Parking brake for a hand-swung joint: an air cylinder squeezes a steel disc between two pads. This part carries cylinder and pads and must float, so that the disc is not bent. The datum is the pad centre in the disc's middle plane; x points away from the joint, z away from the cylinder.

- Disc: 340 across, 6 thick; pad centre at radius 155.
- Pads 30 across: one 5 thick on an M8 stud, one 16 thick on the piston rod, which stands 8 out of the cylinder. Each is 1 clear when released.
- Cylinder: 63 bore, 1,800 N, four M6 screws on a 56.5 square.
- Two 16 mm shoulder screws at x 53, y ±24, from a bracket face at z −54; shoulders 60 long, heads 24 across.
- Springs 26 long on those screws push the part against their heads.
- Nothing nearer the joint than x −41. Between the disc and z −13 the limit is x −36.7, where the corners of a stop dog pass.
- 80 a year, indoors.

Eighty a year does not pay for a casting die, so the body is sawn from 6061 flat bar and milled. It is a C, 105 × 80 × 52 mm.

The stack sets its height: half the disc 3, gap 1, pad 16 and rod 8 put the cylinder's face 28 mm below the disc's middle. The throat is 18 mm high, which is the disc, two gaps and 5 mm beyond each for the fixed pad's thickness. It ends at x 19, 4 mm past the disc's edge. Toward the joint the body stops at x −35, which clears the stop dog's corners by 1.7 mm.

The jaw behind the fixed pad is 15 mm thick. At its root 1,800 N × 19 mm gives 34 N m, or 11 MPa, so it stays stiff.

The slide holes are reamed to 16.1 and guide over 34 mm. Counterbores sink the screw heads to z 6, where the springs hold the body with both pads clear. Hard anodising gives the sliding bores a wearing surface.

The part in OpenSCAD (millimetres):

```openscad
// Caliper. About the pad's centre in the disc's middle plane; x points away from the joint's axis.

$fn = 96;

PITCH = 1;  // M6
SHOULDER_HEAD = 24;  // ISO 7379: head of the 16 mm shoulder screw
DISC_T = 6;
PAD_D = 30;
PAD_T = 5;
PAD_GAP = 1;
PUCK_H = 16;
PUCK_GAP = 1;
CALIPER_IN = 35;
CALIPER_OUT = 70;
CALIPER_W = 80;
CALIPER_JAW = 24;
CALIPER_THROAT = 19;
// the caliper floats on two shoulder screws
SLIDE_X = 53;
SLIDE_PAIR = 48;
SLIDE_D = 16;
SLIDE_L = 60;
SLIDE_PLAY = 0.1;
SPRING_L = 26;
BRAKE_TG = 56.5;
BRAKE_WH = 8;
THROAT = DISC_T / 2 + PAD_GAP + PAD_T;
CALIPER_BASE = DISC_T / 2 + PUCK_GAP + PUCK_H + BRAKE_WH;
BRACKET_Z = -CALIPER_BASE - SPRING_L;
SIDES = [-1, 1];
eps = 0.01;

// A hole between two heights.
module hole(d, z0, z1) {
    translate([0, 0, z0])
        cylinder(d = d, h = z1 - z0);
}

// A hole that ends in the drill's point.
module blind_hole(d, depth) {
    rotate_extrude()
        polygon([
            [0, -eps],
            [d / 2, -eps],
            [d / 2, depth],
            [0, depth + 0.3 * d]
        ]);
}

// A blind thread, drilled three pitches deeper.
module tapped(d, depth) {
    hole(d, -eps, depth);
    blind_hole(d - PITCH, depth + 3 * PITCH);
}

// A box between two values on each axis.
module block(x, y, z) {
    translate([x[0], y[0], z[0]])
        cube([x[1] - x[0], y[1] - y[0], z[1] - z[0]]);
}

function both(size) = [-size / 2, size / 2];

difference() {
    block([-CALIPER_IN, CALIPER_OUT], both(CALIPER_W), [-CALIPER_BASE, CALIPER_JAW]);

    block([-CALIPER_IN - eps, CALIPER_THROAT], both(CALIPER_W + 2 * eps), both(2 * THROAT));

    hole(PAD_D + 0.5, -CALIPER_BASE - eps, -THROAT + eps);
    hole(8, THROAT - eps, CALIPER_JAW + eps);

    for (i = SIDES, j = SIDES)
        translate([i * BRAKE_TG / 2, j * BRAKE_TG / 2, -CALIPER_BASE])
            tapped(6, 13);

    for (y = both(SLIDE_PAIR))
        translate([SLIDE_X, y, 0]) {
            hole(SLIDE_D + SLIDE_PLAY, -CALIPER_BASE - eps, CALIPER_JAW + eps);
            hole(SHOULDER_HEAD + 2, BRACKET_Z + SLIDE_L, CALIPER_JAW + eps);
        }
}
```
